A pipette's plunger needs a stop that is felt, then gives way for the blow-out. This ring is that stop. Heights are from the top of a fixed neck.

- The neck is 9.28 mm across with a 7 mm hole. A 7 mm screw passes through it and on through the ring. Small volumes draw the screw down out of the ring: at the smallest, its chamfered end is at 1.3 mm.
- At rest the ring is pushed up against a screw face at 7.2 mm, which is open inside 11.15 mm.
- The push comes from a coil spring round the neck, 11.6 mm outside, 0.9 mm wire. It gives about 6 N with its upper end at 6.0 mm; its foot is at -5 mm and it is solid at 4.5 mm long.
- A tube, 8.9 by 10.5 mm, lands on the ring from above.
- The ring sinks 5 mm and then stops hard, at up to 50 N.
- The bore round it is 12.7 mm at the bottom and 12.92 mm at 5.7 mm, where it steps out to a 14 x 0.8 mm thread, about 13.1 mm across the crests.
- Steam at 121 °C. 60,000 a year.

The ring's height sets a metering stop, so it must not creep or swell in steam. PPS-GF40 is stiff and stable, and injection moulding gives the small stepped ring in one shot.

A flange 12.6 mm across and 1.2 mm thick takes the tube from above and the spring from below, and laps the screw face by 0.7 mm. Under it a hub 1 mm long centres the spring: 9.3 to 9.5 mm across, inside coils of 9.8 mm. The bore starts at 7.3 mm and clears the screw by 0.15 mm.

At rest the flange stands in the thread, 0.3 mm above the step. With the screw drawn down out of the ring, it can slip about 0.25 mm off centre, but the bore's mouth allows only 0.16 mm. A sharp lower edge could catch there and block the blow-out, so a 0.3 mm chamfer leads the flange in. The flat inside it is still 12 mm across, enough for the 11.6 mm spring.

The total height of 2.2 mm leaves exactly 5 mm to the neck. The hub then lands with the spring still 6 mm long, so it never closes solid. At 50 N the hub's 26 mm² carry about 2 MPa.

The part in build123d (millimetres):

```python
"""Stop sleeve, drawn up from its lower end at 0, which rests 5 mm above the neck.

Levels (_Z) are heights above the point of the pipette's tip; the neck's top is NUT_TOP_Z.
"""

from build123d import *

STROKE, BLOW_OUT, FILTER_PUSH = 16, 2.5, 2.5  # to the first stop, on to the second, and past it to eject the filter
NUT_TOP_Z = 208.8
STEM_Z = 232
FIRST_STOP_Z = STEM_Z - STROKE
SLEEVE_Z, SLEEVE_R, SLEEVE_FLANGE = NUT_TOP_Z + BLOW_OUT + FILTER_PUSH, 6.3, 1.2
SLEEVE_CHAMFER = 0.3  # leads the flange out of the thread into the bore


def turned(*outline, mode=Mode.ADD):
    """Revolves an outline of (radius, height) corners about Z."""
    with BuildSketch(Plane.XZ) as section:
        Polygon(*outline, align=None)
    revolve(section.sketch, Axis.Z, mode=mode)


top = FIRST_STOP_Z - SLEEVE_Z
with BuildPart() as sleeve:
    turned((3.65, 0), (4.65, 0), (4.75, top - SLEEVE_FLANGE), (SLEEVE_R - SLEEVE_CHAMFER, top - SLEEVE_FLANGE),
           (SLEEVE_R, top - SLEEVE_FLANGE + SLEEVE_CHAMFER), (SLEEVE_R, top), (3.75, top))

result = sleeve.part
```
